The middle section of a small brushless motor holds the stator and joins two end shields. Measure from its front end; the rear shield's face lies at 44.

- Stator: 37.96 mm across, 36 long, front face at 3, bonded in. A 2 mm pin, half in its rim and half in this part, sets its angle, 60° from the frame's horizontal axis. It is slid in from the rear.
- Front shield: spigot 36.96, 2 long. Rear shield: spigot 37.96, 2 long.
- Four M3 screws pass through on a 31 mm square.
- At one side the rear end face must close a cable notch between 19 and 21 mm from the axis.
- Carries off about 10 W of heat; holds 0.22 N·m.
- Room: 60 mm diameter, inside a dry chassis.
- 1,500 a year, which is 66 m of length.

Nearly everything here is constant along the length, so it is cut from an extruded 6063 profile: a 42 mm square with its corners cut by 6.5 mm, a 36 mm raw bore, a 2.15 mm groove for the stator's pin and four 3.4 mm screw passages. Aluminium also leads the heat from the stator to the outside.

Only the ends and the fits are machined. The bore is opened to 37 for the first 3 mm and to 38 behind that. The 0.5 mm step stops the stator at its station, and the two diameters also centre the two shields.

The square's flats stand 21 mm from the axis, so the wall beside the stator is 2 mm and the end face closes the cable notch. The thinnest place is 1.2 mm, between the stator's bore and each screw passage; it carries the small motor torque and its share of the screws' clamping force. Even at 2 kN a screw, that is 8 kN on a section of about 500 mm², or 16 N/mm², which 6063 bears easily.

The model, in build123d:

```python
"""Motor housing."""

import math
from build123d import *

EDGE = 0.3  # broken edges
FRAME = 42  # NEMA 17: pilot 22, 4 x M3 on a square of 31
SCREW_SQUARE = 31
MOTOR_HOLE_D = 3.4
HOUSING_L = 44
HOUSING_CORNER, HOUSING_EDGE_R = 6.5, 1  # the cut corners of the profile
HOUSING_RAW_BORE, HOUSING_NECK_D, HOUSING_NECK_L = 36, 37, 3
STATOR_D = 38
STATOR_KEY_ANGLE = 60
STATOR_KEY_GROOVE_W = 2.15
BASE = (Align.CENTER, Align.CENTER, Align.MIN)


def polar(radius, angle):
    return radius * math.cos(math.radians(angle)), radius * math.sin(math.radians(angle))


def bore(d, start, end):
    with Locations((0, 0, start)):
        Cylinder(d / 2, end - start, align=BASE, mode=Mode.SUBTRACT)


def rims(part, *places):
    """The circular edges about the axis at each (diameter, z)."""
    circles = part.edges().filter_by(GeomType.CIRCLE)
    return [e for e in circles for d, z in places if abs(2 * e.radius - d) < 1e-3 and (e.arc_center - Vector(0, 0, z)).length < 1e-3]


def housing_outline():
    with BuildSketch(mode=Mode.PRIVATE) as outline:
        Rectangle(FRAME, FRAME)
        chamfer(outline.vertices(), HOUSING_CORNER)
        fillet(outline.vertices(), HOUSING_EDGE_R)
    return outline.sketch


def housing_room_outline(bore_d):
    """The housing's bore, with the groove for the stator's key."""
    with BuildSketch(mode=Mode.PRIVATE) as outline:
        Circle(bore_d / 2)
        SlotCenterPoint(polar(STATOR_D / 4, STATOR_KEY_ANGLE), polar(STATOR_D / 2, STATOR_KEY_ANGLE), STATOR_KEY_GROOVE_W)
    return outline.sketch


with BuildPart() as housing:
    extrude(housing_outline(), amount=HOUSING_L)
    bore(HOUSING_NECK_D, 0, HOUSING_L)
    bore(STATOR_D, HOUSING_NECK_L, HOUSING_L)
    chamfer(rims(housing, (HOUSING_NECK_D, 0), (STATOR_D, HOUSING_L)), EDGE)
    extrude(housing_room_outline(HOUSING_RAW_BORE), amount=HOUSING_L, mode=Mode.SUBTRACT)
    with GridLocations(SCREW_SQUARE, SCREW_SQUARE, 2, 2):
        Hole(MOTOR_HOLE_D / 2)

result = housing.part
```
